We need the half cover for the middle finger of an electric hand, on the side facing the little finger. A second half meets it at the mid-plane of the core, and a glove is pulled over both.

Coordinates (y, z) start at the knuckle axis, z along the forearm and y to the back of the hand. The metal core is 3 mm thick. Round the knuckle axis it is 13 mm across, and at z = 10 still 12.5 mm wide, from y = −10 to 2.5. From about z = 19 it is 7.4 mm wide up to a bend at (−9.6, 34), 5.9 to a bend at (−30, 52.4) and 5.5 to its tip near (−46, 56). Against the core's face on your side stand a hub, 13 mm across on the knuckle axis, and a sleeve, 6.5 mm across at (−6, 10.4). The core has an M1.6 thread for your half at (−31.8, 53.3); the screw head is 3.2 × 1.3 mm. The next finger's cover begins 10 mm from the mid-plane. The fingertip presses with up to 77 N. Yearly need: 1,000.

The cover gives the finger its shape and the core takes the load, so ABS is strong enough. A mould pays at this volume because the rounded shape would be slow to machine. The half is 4 mm deep and the mould parts at the outer edge of the seam's chamfer, 0.25 mm from the seam, so that the chamfer is no undercut.

A pocket 1.5 mm deep takes half the core with 0.15 mm of gap for adhesive. That leaves 1.25 mm of wall at the sides and 2.5 mm over the core. The M1.6 screw backs up the bond; its head lies in a 3.5 mm bore on 1 mm of plastic, below the surface and away from the glove.

Outer edges are rounded 2.3 mm for the glove, and the seam is chamfered 0.25 mm, which hides a small mismatch.

The shell ends on a line 7.2 mm from the knuckle axis, clear of the 6.5 mm hub radius. The sleeve's hole is 6.8 mm at the seam and widens outward with 1.5 degrees of draft. A shallow slot, 4 mm wide and 1.5 deep, runs up from it.

The part in CadQuery (millimetres):

```python
"""Finger shell near.

x and y are the hand's y and z, from the knuckle axis; z points toward the index finger.
The seam lies at z = 0 and the outer face, toward the little finger, at z = -4.
"""

from math import asin, atan2, cos, degrees, hypot, radians, sin, tan
import cadquery as cq


class Eye:
    """A round end that an outline wraps."""

    def __init__(self, centre, r):
        self.centre, self.r = centre, r


def polar(r, angle, about=(0, 0)):
    return about[0] + r * cos(radians(angle)), about[1] + r * sin(radians(angle))


def bearing(a, b):
    return degrees(atan2(b[1] - a[1], b[0] - a[0]))


def distance(a, b):
    return hypot(b[0] - a[0], b[1] - a[1])


CLEAR = {1.6: 1.8, 2: 2.2, 2.5: 2.7, 3: 3.2}
ROD_R, ROD_ANGLE = 12, 120
ROD = polar(ROD_R, ROD_ANGLE)  # cross rod, from the knuckle
CORE_T = 3
FINGER_T, SHELL_EDGE, SEAM = 8, 2.3, 0.25
CORE_INSET, CORE_GAP, DRAFT = 1.4, 0.15, 1.5
SHELL_SCREW, SHELL_BORE, SHELL_FLOOR = 1.6, 3.5, 1
FINGER = [Eye((0, 0), 7.9), (2, 14.5, 10), (-5, 36, 5), (-27.5, 55.7, 6), Eye((-45.4, 57.7), 2.7), (-42.8, 50.9, 3), (-33, 49, 1.5),
          (-14.3, 32.5, 1.5), (-10.2, 18.7, 3), (-11.7, 10.5, 8)]
ROOT = [(-14, 4.5), (-7, 3.7), (8, 15.5)]
SCREW = (-31.8, 53.3)
RING_D = 6.8
KEYHOLE_W, KEYHOLE_TOP, KEYHOLE_DEPTH = 4, 4.6, 1.5  # above the cross rod, in the middle finger's near shell


def outline(nodes, z=0):
    """A closed wire at height z, anticlockwise through rounded corners (x, y, r) and eyes."""
    rounds = [n if isinstance(n, Eye) else Eye(n[:2], 0) for n in nodes]
    sides = []
    for a, b in zip(rounds, rounds[1:] + rounds[:1]):
        way = bearing(a.centre, b.centre) + degrees(asin((a.r - b.r) / distance(a.centre, b.centre)))
        sides.append([polar(a.r, way - 90, a.centre), polar(b.r, way - 90, b.centre), way])
    for node, before, after in zip(nodes, sides[-1:] + sides[:-1], sides):
        if not isinstance(node, Eye):
            back = node[2] * abs(tan(radians(after[2] - before[2]) / 2))
            before[1], after[0] = polar(-back, before[2], node), polar(back, after[2], node)
    wire = cq.Workplane("XY", origin=(0, 0, z)).moveTo(*sides[0][0])
    for side, following in zip(sides, sides[1:] + sides[:1]):
        wire = wire.lineTo(*side[1]).tangentArcPoint(following[0], relative=False)
    return wire.close()


half, low = FINGER_T / 2, -30

# The solid outside of the half shell, on the +z side of its seam
skin = outline(FINGER).extrude(half)
skin = skin.faces(">Z").edges().fillet(SHELL_EDGE)
skin = skin.faces("<Z").edges().chamfer(SEAM)

below = [(ROOT[0][0] - 10, ROOT[0][1]), (ROOT[0][0] - 10, low), (-low, low), (-low, ROOT[-1][1]), *ROOT[::-1]]
skin = skin.cut(cq.Workplane("XY").polyline(below).close().extrude(half + 1, taper=-DRAFT))
skin = skin.cut(cq.Workplane(obj=cq.Solid.makeCone(RING_D / 2, RING_D / 2 + half * tan(radians(DRAFT)), half, pnt=cq.Vector(*ROD, 0))))
skin = (
    skin.copyWorkplane(cq.Workplane("XY", origin=(0, 0, half)))
    .pushPoints([SCREW])
    .cboreHole(CLEAR[SHELL_SCREW], SHELL_BORE, half - CORE_T / 2 - SHELL_FLOOR, half)
)

# Its pocket takes the core, to which it is bonded and screwed
shell = skin.cut(outline(FINGER).offset2D(CORE_GAP - CORE_INSET).extrude(CORE_T / 2))

keyhole = [
    (ROD[0] + x, ROD[1] + y, 0.8)
    for x, y in ((-KEYHOLE_W / 2, 0), (KEYHOLE_W / 2, 0), (KEYHOLE_W / 2, KEYHOLE_TOP), (-KEYHOLE_W / 2, KEYHOLE_TOP))
]
shell = shell.cut(outline(keyhole, half - KEYHOLE_DEPTH).extrude(KEYHOLE_DEPTH + 0.5))

result = shell.mirror("XY")
```
